Three round pins on a 24 V power lead need a five-way housing that plugs against a socket block and locks to its neighbours in a row. Dimensions in mm from the mating face.
- Ways at 5.0 pitch.
- Pins load from the rear. Each is 1.5 across at the front, with a barb of 2.2 whose rear face is at 4.35. A 1.5 neck runs to 5.3 and a cone to 2.2 at 6.7. A 2.9 barrel starts at 11 and ends at 18.8.
- Hold each pin against a 15 N pull and against the push of mating.
- Neighbours join by dovetails at 2 and 8.5: 1.0 at the neck, 1.6 at the tail, 1.6 long, male on one side and female on the other.
- Room 32 × 8 × 22.
- UL 94 V-0; 3,000 a year.

The pins are rigid, so the housing has to provide the spring. In each bore I mould a collet of two jaws, from a root at 10 to a tip at 4.5. The barb spreads the 1.6 mouth by 0.3 a side, then the jaws close behind it with 0.15 to spare. The surrounding bore is at least 4.0, which gives the jaws room to open. They bear on about 0.93 mm², only 16 MPa at 15 N.

A step at 11 stops the barrel going forward. The rear bore is 3.05 and flares at the wire face.

The block is 26 × 6.4 × 19.5. Dovetails on one side and forks on the other have 0.075 play on each flank. They run along the mould's pull, so they need no slides.

I injection mould it in V-0 nylon, which tolerates the flexing jaws. Two slides form the bores and meet at the collets.

CAD program (CadQuery, mm):

```python
"""Pin housing."""

import cadquery as cq

DRAFT = 0.6
PLAY = 0.075  # on each flank of a dovetail
POWER_WAYS = 5
PIN_PITCH, BLOCK_L, BLOCK_H, BLOCK_DEPTH = 5.0, 26, 6.4, 19.5
BORE_D, BORE_CHAMFER = 4.0, 0.2
REAR_BORE_D, COLLET_TIP, COLLET_ROOT, COLLET_BORE, COLLET_WALL, COLLET_SLIT = 3.05, 4.5, 10, 1.6, 0.6, 1.3
COLLET_D, THROAT_TO, FUNNEL_TO, PASSAGE_D, PIN_STOP = 3.4, 5.1, 6.5, 2.35, 11
DOVETAIL_AT, DOVETAIL_OUT, DOVETAIL_NECK, DOVETAIL_W, FORK_W = (2, 8.5), 1.6, 1.0, 1.6, 3.0
PAD_AT, PAD_W, PAD_OUT = (13.2, 18), 2.4, 0.4
MARK_SPAN, MARK_AT, MARK_D, MARK_DEPTH = 22, (2.3, 8.5, 13.2, 17.6), 2.2, 0.2  # ejector seats
SEAM_L, SEAM_W, SEAM_DEPTH = 3, 0.4, 0.1  # over the outer partitions
PIN_END = 18.8


def dovetail(play):
    """The closed outline of a dovetail, from its neck at x = 0 out to its tail."""
    neck, tail = DOVETAIL_NECK / 2 + play, DOVETAIL_W / 2 + play
    return [(0, -neck), (0, neck), (-DOVETAIL_OUT, tail), (-DOVETAIL_OUT, -tail), (0, -neck)]


COLLET = [(COLLET_BORE / 2, COLLET_TIP), (COLLET_BORE / 2, THROAT_TO), (PASSAGE_D / 2, FUNNEL_TO), (PASSAGE_D / 2 + 0.04, PIN_STOP)]

slit = (
    cq.Workplane("ZX", origin=(0, COLLET_TIP, 0))
    .rect(BORE_D - 0.3, COLLET_SLIT)
    .extrude(COLLET_ROOT - COLLET_TIP, taper=DRAFT)
)
bore = (  # one way, round a collet of two jaws
    cq.Workplane("XY")
    .polyline([
        (0, 0), (BORE_D / 2 + 0.1 + BORE_CHAMFER, 0), (BORE_D / 2 + 0.1, BORE_CHAMFER),
        (BORE_D / 2, COLLET_ROOT), (COLLET_D / 2 + 0.04, COLLET_ROOT), (COLLET_D / 2, FUNNEL_TO),
        (COLLET_BORE / 2 + COLLET_WALL, COLLET_TIP), *COLLET, (REAR_BORE_D / 2, PIN_STOP),
        (REAR_BORE_D / 2 + 0.08, PIN_END), (BORE_D / 2, BLOCK_DEPTH), (0, BLOCK_DEPTH),
    ])
    .close()
    .revolve(360, (0, 0, 0), (0, 1, 0))
    .union(slit)
)

outline = (
    cq.Sketch()
    .push([(0, BLOCK_DEPTH / 2)])
    .rect(BLOCK_L, BLOCK_DEPTH)
    .reset()
    .push([(0, y) for y in PAD_AT])
    .rect(BLOCK_L + 2 * PAD_OUT, PAD_W)
    .reset()
    .push([(BLOCK_L / 2, y) for y in DOVETAIL_AT])
    .rect(2 * DOVETAIL_OUT, FORK_W)
    .reset()
    .push([(-BLOCK_L / 2, y) for y in DOVETAIL_AT])
    .polygon(dovetail(0))
    .reset()
    .push([(BLOCK_L / 2 + DOVETAIL_OUT, y) for y in DOVETAIL_AT])
    .polygon(dovetail(PLAY), mode="s")
    .reset()
    .clean()
)

housing = (
    cq.Workplane("XY")
    .placeSketch(outline)
    .extrude(BLOCK_H / 2, taper=DRAFT)
    .mirror("XY", union=True)
    .rarray(PIN_PITCH, 1, POWER_WAYS, 1)
    .eachpoint(bore.val(), combine="cut")
)
housing = (
    housing.copyWorkplane(cq.Workplane("XY", origin=(0, 0, BLOCK_H / 2)))
    .pushPoints([(x, y) for y in MARK_AT for x in (-MARK_SPAN / 2, MARK_SPAN / 2)])
    .hole(MARK_D, MARK_DEPTH)
    .pushPoints([(-1.5 * PIN_PITCH, PIN_STOP), (1.5 * PIN_PITCH, PIN_STOP)])
    .rect(SEAM_L, SEAM_W)
    .cutBlind(-SEAM_DEPTH)
)

result = housing
```
